We need the right foot of a 55 g solar robot that skates over a table. Measure x outward from the robot's middle, y backward from the ankle and z up from the floor.

At the ankle (y = 0, z = 12.7) it carries two things. The leg's 4.12 mm eye bears at x 19.6 to 20.4; the leg itself is 6.2 mm wide, lies at x 13.4 to 17.3 and swings 9.2° each way. Outside it runs a 25.4 mm wheel, bore 3.15 mm, hub from x = 20.7 to 26.9, rim from x = 18.55 to 27.3; it touches the floor at x = 24.5.

At y = 17.3, z = 7.5 a stay's eye (3.95 mm bore, x 17.7 to 19.5) and a pawl (3.05 mm bore, x 20.5 to 25.5) turn on one axis. The pawl's tail, 2.2 mm wide, reaches 5.4 mm forward and down from that axis, 54° below level. It must be stopped after 12° of lift, before the pawl falls over backward.

On the heel's inner side a 2.8 mm peg at y = 16.5, z = 6.7 reaches in to x = 6.2, for the robot's other builds.

Two rollers, 8 mm across and 2 mm thick with 1.6 mm pins 9 mm long overall, complete the stance. Place them so that the weight stays between the contacts. Everything snaps on and off by hand. The mould should need no slide. 200,000 a year.

The weight comes down at x = 20, and the wheel touches at 24.5. With the toe roller at (16.7, −20.2) and the heel roller at (12.9, 16.4), the line between them passes x = 14.6 beside the ankle, so the load lies inside the triangle.

The foot is an ABS shell with walls of mostly 1.1 to 1.3 mm, open at the sole, which stands 1 mm off the floor. The waist beside the ankle is thicker: above z = 10 it is solid, 3.2 mm deep and more, so it sets the cooling time and may show sink marks. It is pulled off its sole. Side pegs would normally need slides, so each stands on a pad that runs down to the sole and leans outward, and the core can rise under it.

The ankle has a 4 mm journal, then a split 3 mm axle with barbs that hold the wheel. A second stepped, split peg takes the stay and the pawl. A small post catches the pawl's tail.

The rollers push in from below past two spring fingers each, which leave a way about 0.3 mm narrower than the pin. Cross-shaped openings in the roof let the mould form the fingers' barbs.

The part in CadQuery (millimetres):

```python
"""Right foot. The sizes below are the left foot's, with x outward; the last lines mirror it, so the finished part lies at negative x."""

from math import atan2, copysign, cos, radians, tan
import cadquery as cq

WALL = 1.3
THIN_WALL = 1.1
DRAFT, RIB_DRAFT = 1.0, 0.6
LEAD = 0.3  # lead-in on pegs, shafts and bores
SNUG = 0.05
PLAY = 0.25
FLOAT = 0.2  # end float
BARB, BARB_W, BARB_BACK = 0.38, 1.2, 55  # split pegs
CREST = 0.15
FAR = 40  # reach of cuts that go right through
WHEEL_D = 25.4
ANKLE_Z = WHEEL_D / 2
CASE_W = 9.4
DISC_Z = CASE_W + FLOAT
DISC_T = 1.2
LINK_Z = (DISC_Z + DISC_T + FLOAT / 2, 13.4, 17.3)  # inner face, step, outer face of the shin
ANKLE_LAND = (19.6, 20.4)
AXLE_D, JOURNAL_D, JOURNAL_END, AXLE_END, AXLE_SLIT = 3, 4, ANKLE_LAND[1] + FLOAT, 28.6, 1.1
WHEEL_HUB = (JOURNAL_END + FLOAT / 2, 26.9)
STAY_Z = (17.7, 19.5)
STAY_JOURNAL = 3.8
SOLE, FOOT_DRAFT, BAY = 1, 3, 4.5  # BAY: room before and behind the shin
FOOT_IN, INSTEP_OUT, HEEL_IN, HEEL_END = 9.4, 17.4, 8.4, 20.6
TOE_PLAN = [(FOOT_IN, -24.8, 1.8), (16.5, -27.4, 16), (23.6, -24.8, 1.8), (25.4, -15.5, 8), (25.4, -BAY, 2.1), (FOOT_IN, -BAY, 2.1)]
TOE_SIDE = [(-30, -3, 0), (0, -3, 0), (0, 15, 0), (-6.6, 15, 2), (-20, 8.8, 30), (-30, 2.6, 0)]
FENDER_Y, FENDER_LEAN = -10.4, 22
HEEL_SIDE = [(0, -3, 0), (24, -3, 0), (24, 2.6, 0), (10.5, 15.2, 2), (0, 16.8, 0)]
CHEEK = [(2, SOLE, 0), (8, SOLE, 0), (7.5, 15, 0), (4.6, 15.8, 0.5), (2.3, 10.5, 1)]
WAIST_OUT, WAIST_TOP, WAIST_ROOM = 13, 13.2, 10
FIN_IN, FIN = 11, [(-3, 12.5, 0), (10, 12.5, 0), (7, 19, 1), (3, 19, 3), (-2.6, 15, 1)]
ROLLERS = {"Toe roller": (16.7, -20.2), "Heel roller": (12.9, 16.4)}  # the body's weight lies between them
ROLLER_D = 8
ROLLER_PIN_D = 1.6
ROLLER_PIN_L = 9
CROSS, CROSS_SLOT, LIP_Z = (6.3, 3.4), (2.4, 8.6), 2.8
ROLLER_BEARING, SEAT_Z = (4.5, 4.6), (1.6, 12)  # the plates that a roller's pins run in: reach, length, bottom and top
FINGER = [(1.6, SEAT_Z[1]), (1.55, 7.5), (0.97, 4.4), (0.93, 3.5), (0.3, LIP_Z), (0.3, 2.6), (0.95, SEAT_Z[0]), (1.85, SEAT_Z[0]), (1.95, 4.4), (2.6, 7.5), (2.7, SEAT_Z[1])]
FINGER_W = 0.95
TOE_EDGE, FOOT_TOP = 1.2, 18
PAWL_AT, PAWL_PIN_D, PAWL_Z, PAWL_PIN_END = (17.3, 7.5), 2.9, (20.5, 25.5), 27.2
PAWL_STOP = (24.5, 11.5, 12.8, 5.6)
HEEL_PEG_AT, HEEL_PEG_D, HEEL_PEG_END = (16.5, 6.7), 2.8, 6.2
AXLE_PAD, PAWL_PAD, HEEL_PAD = 6, 4.6, 3.6  # pads round the side pegs


def rise(length, angle=DRAFT):
    return abs(length) * tan(radians(angle))


def rect(x0, x1, y0, y1, radius=0):
    return [(x0, y0, radius), (x1, y0, radius), (x1, y1, radius), (x0, y1, radius)]


def around(at, width, height, radius=0):
    return rect(at[0] - width / 2, at[0] + width / 2, at[1] - height / 2, at[1] + height / 2, radius)


def outline(points, plane="XY", z=0, inset=0):
    """A closed wire of straight sides and round corners, moved in by inset."""
    corners = [cq.Vector(p[0], p[1], 0) for p in points]
    sense = 1 if sum(a.cross(b).z for a, b in zip(corners, corners[1:] + corners[:1])) > 0 else -1
    bends = []
    for k, corner in enumerate(corners):
        come, go = (corner - corners[k - 1]).normalized(), (corners[(k + 1) % len(corners)] - corner).normalized()
        turn = atan2(come.cross(go).z, come.dot(go))
        inward = cq.Vector(-come.y - go.y, come.x + go.x, 0).normalized() * sense
        radius = points[k][2] and max(points[k][2] - (inset if turn * sense > 0 else -inset), 0.15)
        bends.append((corner + inward * (inset / cos(turn / 2)), radius * tan(abs(turn) / 2), come, go, abs(turn)))
    marks = []
    for k, (corner, reach, come, go, turn) in enumerate(bends):
        reach *= min(1, *(0.98 * (corner - other).Length / (reach + far + 1e-9) for other, far, *_ in (bends[k - 1], bends[(k + 1) % len(bends)])))
        ends = (corner - come * reach, corner + (go - come).normalized() * (reach * tan(turn / 4)), corner + go * reach)
        marks.append([(p.x, p.y) for p in ends])
    wire = cq.Workplane(plane).workplane(offset=z).moveTo(*marks[-1][2])
    for point, (start, middle, end) in zip(points, marks):
        wire = wire.lineTo(*start)
        if point[2]:
            wire = wire.threePointArc(middle, end)
    return wire.close()


def prism(points, z0, z1, plane="XY", inset=0):
    return outline(points, plane, z0, inset).extrude(z1 - z0)


def stack(*outlines):
    """A ruled loft through outlines."""
    return cq.Workplane(obj=cq.Solid.makeLoft([o.val() for o in outlines], True))


def drafted(points, z0, z1, inset=0, draft=DRAFT):
    """An outline drawn from z0 to z1, narrowing by the draft."""
    return stack(outline(points, z=z0, inset=inset), outline(points, z=z1, inset=inset + rise(z1 - z0, draft)))


def upright_plane(at):
    """The plane through a side peg's axis, with its x along y and its y along the peg."""
    return cq.Plane(origin=(0, *at), xDir=(0, 1, 0), normal=(0, 0, -1))


def turned(profile, at):
    """A profile of (radius, x) revolved about the side peg's axis through at."""
    ends = [(0, profile[0][1]), *profile, (0, profile[-1][1])]
    return cq.Workplane(upright_plane(at)).polyline(ends).close().revolve(360, (0, 0), (0, 1))


def boss(at, d, root, tip):
    """A round boss, d across."""
    return cq.Workplane("YZ", origin=(root, *at)).circle(d / 2).extrude(tip - root)


def peg(at, d, root, tip):
    """A round peg with a lead-in."""
    back = LEAD if root > tip else -LEAD
    return turned([(d / 2, root), (d / 2, tip + back), (d / 2 - LEAD, tip)], at)


def add_split_peg(body, at, d, root, slit, catch, tip, gap):
    """A peg, split upright from slit to tip. Each prong has a narrow barb, which needs a third of the slit to pass its hole."""
    r, crest = d / 2, catch + BARB / tan(radians(BARB_BACK))
    barbs = turned([(r, catch), (r + BARB, crest), (r + BARB, crest + CREST), (r - SNUG, tip - LEAD - SNUG)], at)
    barbs = barbs.intersect(prism(around(at, 2 * d, BARB_W), catch, tip, "YZ"))
    split = prism(rect(-gap / 2, gap / 2, slit, tip + gap, gap / 2 - SNUG), -d, d, upright_plane(at))
    return body.union(peg(at, d, root, tip)).union(barbs).cut(split)


def toe_body(wall=0.0):
    """Toe and instep, or the room that lies a wall inside them."""
    low, high = SOLE - (wall > 0), FOOT_TOP

    def bay(z):
        return rect(INSTEP_OUT - wall - rise(z - low, FOOT_DRAFT), FAR, FENDER_Y - 1.1 * wall - (z - SOLE) * tan(radians(FENDER_LEAN)), 5)

    toe = drafted(TOE_PLAN, low, high, inset=wall, draft=FOOT_DRAFT).intersect(prism(TOE_SIDE, 0, FAR, "YZ", wall))
    if not wall:
        toe = toe.edges().filter(lambda e: e.BoundingBox().zmin > SOLE + 1).fillet(TOE_EDGE)
    return toe.cut(stack(*(outline(bay(z), z=z) for z in (low, high))))


def heel_body(wall=0.0):
    heel = drafted(rect(HEEL_IN, INSTEP_OUT, BAY, HEEL_END, 0.8), SOLE - (wall > 0), FOOT_TOP, inset=wall, draft=FOOT_DRAFT / 2)
    return heel.intersect(prism(HEEL_SIDE, 0, FAR, "YZ", wall))


def upright(profile, x0, x1, lean0=DRAFT, lean1=DRAFT):
    """A wall with that side profile, from x0 to x1 at the sole, its faces leaning in."""
    section = [(x0, SOLE, 0), (x1, SOLE, 0), (x1 - lean1 * rise(20), SOLE + 20, 0), (x0 + lean0 * rise(20), SOLE + 20, 0)]
    return prism(profile, x0 - 1, x1 + 1, "YZ").intersect(prism(section, -FAR, FAR, "XZ"))


def buttress(at, width, x0, x1):
    """A pad from the sole up round a side peg; its face leans out so that the mould's core can rise under the peg."""
    y, z = at
    shape = [(y - width / 2 - rise(z), SOLE, 0), (y + width / 2 + rise(z), SOLE, 0), (y + width / 2, z + width / 2, width / 2 - 0.1), (y - width / 2, z + width / 2, width / 2 - 0.1)]
    return upright(shape, x0, x1, -RIB_DRAFT, -RIB_DRAFT)


def roller_window(at):
    """The cross's short arms, through which the mould forms the fingers' barbs."""
    return drafted(around(at, *CROSS), LIP_Z, FOOT_TOP, draft=-RIB_DRAFT)


def roller_notch(at):
    """The open bearings of a roller's pins."""
    (x, y), half, top = at, (ROLLER_PIN_D + PLAY) / 2, (ROLLER_D + ROLLER_PIN_D) / 2 + SNUG
    notch = [(y - half - 0.1, SOLE, 0), (y + half + 0.1, SOLE, 0), (y + half, top, half - 0.1), (y - half, top, half - 0.1)]
    inner, outer = CROSS[0] / 2 - LEAD, ROLLER_PIN_L / 2 + 2 * LEAD
    return prism(notch, x - inner, x - outer, "YZ").union(prism(notch, x + inner, x + outer, "YZ"))


def roller_seat(at, body):
    """Two bearing plates under that body's roof, and two spring fingers on the side where the roof is higher."""
    (x, y), (reach, length) = at, ROLLER_BEARING
    plates = [
        drafted(rect(x + side * CROSS[0] / 2, x + side * reach, y - length / 2, y + length / 2), *SEAT_Z, draft=-RIB_DRAFT)
        for side in (-1, 1)
    ]
    seat = plates[0].union(plates[1]).cut(roller_window(at))
    finger = [(y - copysign(v, y), z, 0) for v, z in FINGER]
    for side in (-1, 1):
        seat = seat.union(prism(finger, x + side * CROSS_SLOT[0] / 2, x + side * (CROSS_SLOT[0] / 2 + FINGER_W), "YZ"))
    return seat.intersect(body(WALL / 2))


def make_left_foot():
    axle, (reach, front, rear, top) = (0, ANKLE_Z), PAWL_STOP
    foot = (
        toe_body()
        .union(heel_body())
        .union(drafted(rect(FOOT_IN + 0.1, WAIST_OUT, -BAY - 2, BAY + 2), SOLE, WAIST_TOP))
        .union(upright(CHEEK, HEEL_IN - 0.15, FIN_IN + 0.6))
        .union(upright(FIN, FIN_IN - 0.3, WAIST_OUT - 0.1))
        .union(buttress(axle, AXLE_PAD, WAIST_OUT - 1, LINK_Z[1] - FLOAT - 0.15))
        .union(buttress(PAWL_AT, PAWL_PAD, INSTEP_OUT - 1, INSTEP_OUT + SNUG))
        .union(buttress(HEEL_PEG_AT, HEEL_PAD, HEEL_IN - 0.2, HEEL_IN + 1))
        .union(drafted(rect(INSTEP_OUT - 1, reach, front, rear, 0.4), SOLE, top))
        .cut(toe_body(WALL))
        .cut(heel_body(WALL))
        .cut(drafted(rect(FOOT_IN + 1.2, WAIST_OUT - THIN_WALL, -BAY - 3, BAY + 3), SOLE, WAIST_ROOM, draft=RIB_DRAFT))
    )
    for at, body in zip(ROLLERS.values(), (toe_body, heel_body)):
        foot = (
            foot.cut(roller_window(at))
            .union(roller_seat(at, body))
            .cut(roller_notch(at))
            .cut(prism(around(at, *CROSS_SLOT, 0.3), SOLE, FOOT_TOP))
        )
    foot = foot.union(boss(axle, JOURNAL_D, WAIST_OUT - 1, JOURNAL_END))
    foot = add_split_peg(foot, axle, AXLE_D, JOURNAL_END, JOURNAL_END, WHEEL_HUB[1] + SNUG, AXLE_END, AXLE_SLIT)
    # The end of the stay's journal is the collar that keeps the stay off the pawl.
    foot = foot.union(boss(PAWL_AT, STAY_JOURNAL, INSTEP_OUT, PAWL_Z[0] - FLOAT / 2))
    foot = add_split_peg(foot, PAWL_AT, PAWL_PIN_D, INSTEP_OUT, STAY_Z[0], PAWL_Z[1] + SNUG, PAWL_PIN_END, AXLE_SLIT)
    return foot.union(peg(HEEL_PEG_AT, HEEL_PEG_D, HEEL_IN, HEEL_PEG_END))


part = make_left_foot()

result = part.mirror("YZ")
```
